Wanted: a removable back for a furnace case, 300 a year, giving access to the mains wiring. The case is 350 mm wide and 470 high. Positions are seen from behind, from the middle of the back. Screws of 4.2 mm hold it at 163.8 left and right, at mid-height and 190 above and below. A fuse holder and a cable gland, both with M16 threads, sit 160 below the middle, 70 and 120 to the left. An M4 earth stud is pressed in 85 to the left and 195 below. On the centre line, 97 above, a ceramic fume tube 10 mm across comes through; it belongs to a hot box whose place may vary by 3 mm from front to back, along the tube.

Nothing here asks for a fold. The panel is screwed to the case along both upright edges, so a flat sheet of 1.2 mm DC01 is enough, laser-cut and powder-coated. It measures 347.6 × 467.6 mm, slightly inside the case's outline, with 3 mm corner radii for the hands that take it off.

Six holes of 4.8 mm clear the screws. The fuse holder and gland get 16.5 mm holes, half a millimetre over their threads, and are clamped by back nuts. The earth stud's hole is cut at 4 mm for pressing in.

The fume tube must never touch the panel, since ceramic would chip when the box shifts. Its hole is therefore 16 mm, which leaves 3 mm all round; the box's slide from front to back runs along the tube and takes none of it. The panel has no vents of its own.

CAD program (OpenSCAD, mm):

```openscad
// Rear panel.

$fn = 96;

WIDTH = 350;
HEIGHT = 470;
SHEET = 1.2;
ROOM = 0.5;
BEND = 2 * SHEET;
INNER_W = WIDTH - 2 * SHEET;
RUNNER = 35;
MID_Z = RUNNER + HEIGHT / 2;
AXIS_Z = 331;
POST_W = 20;
REAR_SCREW_PITCH = 190;
REFRACTORY_ROOM = 3;
BREATHER_D = 10;
BREATHER_Y = 36;
FUSE_X = 70;
GLAND_X = 120;
INLET_Z = 110;
INLET_THREAD = 16;
STUD = 4;
STUD_X = 85;
REAR_STUD_Z = 75;
CLEAR = [[2.9, 3.4], [3, 3.4], [3.5, 4], [4, 4.5], [4.2, 4.8], [5, 5.5], [8, 8.4]];
CORNER_R = 3;

// The panel's own x and y for a place in the kiln; the panel looks to the rear, so x is reversed.
function on_panel(x, z) = [-x, z - MID_Z];

module panel() {
    linear_extrude(SHEET)
        difference() {
            offset(r = CORNER_R)
                offset(delta = -CORNER_R)
                    square([INNER_W, HEIGHT - BEND], center = true);

            for (x = [-1, 1] * (INNER_W - POST_W) / 2, y = [-1, 0, 1] * REAR_SCREW_PITCH)
                translate([x, y])
                    circle(d = lookup(4.2, CLEAR));

            for (x = [FUSE_X, GLAND_X])
                translate(on_panel(x, INLET_Z))
                    circle(d = INLET_THREAD + ROOM);

            translate(on_panel(STUD_X, REAR_STUD_Z))
                circle(d = STUD);

            translate(on_panel(0, AXIS_Z + BREATHER_Y))
                circle(d = BREATHER_D + 2 * REFRACTORY_ROOM);
        }
}

panel();
```
